Design the plate that joins a robot's leg to its hip servo. The vertical servo shaft is the datum. A double-arm horn with a 7.2 mm hub lies under the plate, its hub pointing up, its arms fore and aft, and takes 1.7 mm tapping screws at ±13.8 mm. The horn's arm face sits 3.9 mm below the servo's gear cover, and the plate must turn in that space. Two upright plates, 21.6 mm wide and 2.45 to 2.95 mm thick, hang below at 21.7 mm ahead and behind. Each has a 4 mm wide tab flush with either edge and an M3 screw in the middle. The worst load is 3.4 N at the toe, 38.7 mm ahead of the shaft; the servo stalls at 0.18 N m. The robot is used indoors, and 6,000 plates are needed a year.

The space over the horn limits the thickness. Acrylic sheet of 2.7 mm leaves 1.2 mm under the gear cover, and a sheet at 2.95 mm still leaves 0.95 mm. The plate is laser cut, 52.4 × 21.6 mm.

Since the uprights are as wide as the plate, their tabs enter open notches at its edges, 3.2 mm wide and 4.15 mm deep. A 7.5 mm hole passes the hub. At stall the two horn screws share the torque at 0.18 / 0.0276 = 6.5 N each.

With the load at the toe, the front upright pushes up with 3.4 × (38.7 + 21.7) / 43.4 = 4.7 N. At the hub hole that bends the plate with 4.7 × 21.7 = 102 N mm. The 14.1 mm of width left there has a section modulus of 14.1 mm³ in the thinnest sheet, 2.45 mm, so the nominal stress is 7.2 MPa even without help from the horn. The hole raises it about 1.5 times at its edge, to 11 MPa.

The part in build123d (millimetres):

```python
"""Leg top."""

from build123d import *

T, T_SCATTER = 2.7, 0.25  # extruded sheet, ordered as 2.7 mm; each sheet is gauged and lies within the scatter either way
PLAY = 0.3  # along a slot, and round a horn's hub
CLEAR = 0.25  # what the thickest sheet leaves across a slot
SLOT_W = T + T_SCATTER + CLEAR
M3_HOLE = 3.2
HORN_SCREW_HOLE = 2.0
HORN_HUB_D = 7.2
HORN_HOLES = (6.0, 8.6, 11.2, 13.8, 16.4)
HIP_HORN_SCREWS = (-HORN_HOLES[3], HORN_HOLES[3])
LEG_W = 21.6
LEG_X = 21.7
LEG_TOP_L, LEG_TAB = 52.4, 4.0

with BuildPart() as plate:
    with BuildSketch():
        Rectangle(LEG_TOP_L, LEG_W)
        with GridLocations(2 * LEG_X, LEG_W, 2, 2):  # notches for the tabs
            Rectangle(SLOT_W, 2 * LEG_TAB + PLAY, mode=Mode.SUBTRACT)
    extrude(amount=T)
    Hole((HORN_HUB_D + PLAY) / 2)
    with GridLocations(2 * LEG_X, 0, 2, 1):
        Hole(M3_HOLE / 2)
    with Locations(*[(x, 0) for x in HIP_HORN_SCREWS]):
        Hole(HORN_SCREW_HOLE / 2)

result = plate.part
```
